The hub screw of a mower's drive wheel needs a cover that keeps grass out and looks finished. It must go on by hand without tools, stay on when the wheel brushes a kerb or a shrub, and come off again for service.

The wheel's outer face is a flat dish 144 mm across and 3 mm thick; call its face z = 0, with the axle at the origin. Two 15.1 mm holes go through it at (−26, 0) and (40, 0). The hub pocket in the middle is 26 mm across, and the screw's head stays below the face. On the −x side, fine ribs 1 mm high begin 46 mm from the axle and should stay in view. Nothing may stand more than 15 mm above the face. Behind the holes there is 15 mm of free depth. Expect sun, mud and water. Quantity: 40,000 a year.

PP suits a snap-on cover: it bends repeatedly without cracking and does not mind water. It is injection moulded as a hollow shield, 13 mm high, with sides sloping at 24° so that a kerb or branch slides off. On the −x side the outline stays within 46 mm of the axle, clear of the ribs.

Two round pegs fit the holes and also stop the cap from turning. Cross slits split each peg into four fingers. Their barbs measure 16 mm across, so each finger bends in by 0.45 mm to pass the 15.1 mm hole and opens again behind the 3 mm wall. The slits run on up into the cap, which makes the fingers longer and softer than the 6.5 mm that stands below the face. From the slits' end to the barb a finger is 12 mm long; with a second moment of about 9 mm⁴ and 1400 N/mm² for PP, it takes 3 × 1400 × 9 × 0.45 / 12³ ≈ 10 N to bend, so a peg's four take 40 N. With friction of 0.4, a 17° lead-in and a 40° back to the barbs, I estimate 30 N to push a peg in and 70 N to pull it out, still to be tested. The barbs are undercut, so two slides meet round them.

A plain foot would give no hold for taking the cap off: it lies flat on the wheel and the sides slope away from the fingers, while the two pegs together hold about 140 N. So the foot of the −x end has a notch 10 mm wide and 3 mm high for a flat screwdriver. The ribs in front of it stand 1 mm high; a blade 1.2 mm thick, laid across them, would find only 1 mm of a 2 mm notch open, and finds 2 mm of this one. With its tip on the dish and its handle lifted, it frees one peg and then the other. Short clippings can get in through the notch, but the peg behind it, 16 mm across, stands between it and the hub screw.

The model, in CadQuery:

```python
"""Wheel cap."""

import math
import cadquery as cq

CAP_PLAN = [(-43, -19, 8), (-18, -34, 14), (50, -47, 8), (74, 0, 50), (50, 47, 8), (-18, 34, 14), (-43, 19, 8)]
CAP_PEGS = [(-26, 0), (40, 0)]
CAP_PEG_D = 15
CAP_PEG_LENGTH = 6.5
CAP_HEIGHT = 13
CAP_NOTCH = (10, 3)  # width and height


def tan(degrees):
    return math.tan(math.radians(degrees))


def oblong(w, l, r=0, x=0, y=0):
    """The corners (x, y, radius) of a rectangle."""
    return [(x + a * w / 2, y + b * l / 2, r) for a, b in ((-1, -1), (1, -1), (1, 1), (-1, 1))]


def sketch(corners, grow=0, z=0):
    """A wire at height z along corners (x, y, radius) that run anticlockwise, grown outward by grow."""
    points, turns = [cq.Vector(x, y) for x, y, _ in corners], []
    for k, (point, (_, _, r)) in enumerate(zip(points, corners)):
        come, go = (point - points[k - 1]).normalized(), (points[(k + 1) % len(points)] - point).normalized()
        a, b, hand = cq.Vector(come.y, -come.x), cq.Vector(go.y, -go.x), math.copysign(1, come.cross(go).z)
        mitre = (a + b) / (1 + a.dot(b))
        radius = max(r + hand * grow, 0.3) if r else 0
        centre = point + mitre * (grow - hand * radius)
        turns.append([(centre + way * (hand * radius)).toTuple()[:2] for way in (a, mitre.normalized(), b)])
    outline = cq.Workplane("XY", origin=(0, 0, z)).moveTo(*turns[-1][2])
    for (start, middle, end), (_, _, r) in zip(turns, corners):
        outline = outline.lineTo(*start)
        if r:
            outline = outline.threePointArc(middle, end)
    return outline.wire().val()


def pad(corners, z0, z1, draft=1, grow=0):
    """A sketch at z0, extruded to z1 and narrowing by its draft."""
    ends = [sketch(corners, g, z) for g, z in ((grow, z0), (grow - abs(z1 - z0) * tan(draft), z1))]
    return cq.Workplane(obj=cq.Solid.makeLoft(ends, True))


def peg_slits():
    return [pad(slit, CAP_HEIGHT - 5, -CAP_PEG_LENGTH - 1, draft=-0.6) for slit in (oblong(CAP_PEG_D + 2.4, 1.6), oblong(1.6, CAP_PEG_D + 2.4))]


def cap_peg():
    """Four barbed fingers, which take about 30 N to push in and 70 N to pull out."""
    r, top = CAP_PEG_D / 2, CAP_HEIGHT - 1.5
    peg = (
        cq.Workplane("XZ")
        .polyline([(r - 1.3, -CAP_PEG_LENGTH), (r - 0.2, -CAP_PEG_LENGTH), (r + 0.5, -4.2), (r + 0.5, -3.6), (r, -3), (r, 0), (r + 0.5, 0), (r + 0.65, top), (r - 1.5, top)])
        .close()
        .revolve(360, (0, 0, 0), (0, 1, 0))
    )
    for slit in peg_slits():
        peg = peg.cut(slit)
    return peg


cap = (
    pad(CAP_PLAN, 0, 2, draft=1.5)
    .union(pad(CAP_PLAN, 2, CAP_HEIGHT, draft=24, grow=-0.3))
    .cut(pad(CAP_PLAN, CAP_HEIGHT, CAP_HEIGHT - 1, draft=40, grow=-14))
    .cut(pad(CAP_PLAN, 0, CAP_HEIGHT - 2.8, draft=22, grow=-2.2))
    .cut(pad(oblong(10, CAP_NOTCH[0], x=-42), 0, CAP_NOTCH[1]))  # a flat screwdriver levers the cap off here
)
for x, y in CAP_PEGS:
    cap = cap.union(cap_peg().translate((x, y, 0)))

result = cap
```
